A lift chain turns round a wheel at the bottom of its loop, and this pin holds the wheel and lets us tension the chain.

Measure from the inner face of a 4 mm steel plate. The pin passes outward through a vertical slot in it, 12.5 wide, with 18 mm of adjustment. Outside the plate come a spacer sleeve (13 long, bore 12.2, outside 17) and the wheel's bearing ring (10 wide, bore 12), whose middle is 22 from the datum. On the inside, a vertical M6 tension screw runs 16 from the datum and must pull the pin down.

A moving plate passes 42 inside the datum; a window pane stands 58 outside it.

The wheel pulls up with 1,530 N at the drive's rated force, and with 3,000 N if the carriage jams on its way down. 200 pins a year.

The pin is turned from 42CrMo4 bar, bought quenched and tempered, and zinc plated. Hydrogen from the plating bath can make so strong a steel brittle, so the pins are baked at 200 °C for ten hours straight after plating. A 22 mm head bears on the plate beside the 12.5 mm slot. It is 24 mm long, so that the M6 cross thread for the tension screw fits 16 mm from the shoulder with metal on both sides.

The shank is 12 mm, as the bearing asks, and 40 mm long. Plate, sleeve and ring take 27 mm; the last 13 take an M12 nut, which clamps the whole row.

The slot leaves the shank free to move up and down, so the bending runs to the head's shoulder, 22 mm from the wheel's middle. At rated force the bare shank would see 1,530 x 22 / 170 mm³ = 198 MPa, below the yield of 235 of plain S235. At 3,000 N it would see 388 MPa, 65% over that yield. An S235 pin would then depend on the clamped sleeve to share the bending, and the sleeve bears on only 2.25 mm of plate on each side of the slot. Hence the 42CrMo4, with a yield of 750 MPa: 388 MPa is 52% of it, without the sleeve's help, and leaves room for the pull of the nut. The nut must still be tight, and a pull test at 3,000 N is due before release.

CAD program (build123d, mm):

```python
"""Idler pin, of 42CrMo4, quenched and tempered. z = 0 is the head's shoulder, on the plate's inner face; z points outward, and x points up."""

from build123d import *

RIGHT = Vector(1, 0, 0)
UP = Vector(0, 0, 1)
ON_BASE = (Align.CENTER, Align.CENTER, Align.MIN)
IDLER_HEAD_D = 22
IDLER_HEAD_L = 24
IDLER_D = 12
IDLER_L = 40
TENSION_IN = 16


def at(origin, z=UP, x=None):
    """A place by its origin and the directions of its z and x."""
    return Location(Plane(origin, x_dir=x, z_dir=z))


def peg(d, starts, way, length, mode=Mode.ADD):
    with Locations(*[at(start, way) for start in starts]):
        Cylinder(d / 2, length, align=ON_BASE, mode=mode)


def bore(d, starts, way, depth):
    peg(d, starts, way, depth, Mode.SUBTRACT)


def turned(*profile):
    """Adds a body of revolution about z from (radius, z) points."""
    with BuildSketch(Plane.XZ, mode=Mode.PRIVATE) as half:
        Polygon(*profile, align=None)
    revolve(half.sketch, axis=Axis.Z)


IDLER_PIN = [(0, -IDLER_HEAD_L), (IDLER_HEAD_D / 2, -IDLER_HEAD_L), (IDLER_HEAD_D / 2, 0), (IDLER_D / 2, 0), (IDLER_D / 2, IDLER_L - 1), (IDLER_D / 2 - 1, IDLER_L), (0, IDLER_L)]

with BuildPart() as pin:
    turned(*IDLER_PIN)
    bore(6, [(-IDLER_HEAD_D / 2, 0, -TENSION_IN)], RIGHT, IDLER_HEAD_D)

result = pin.part
```
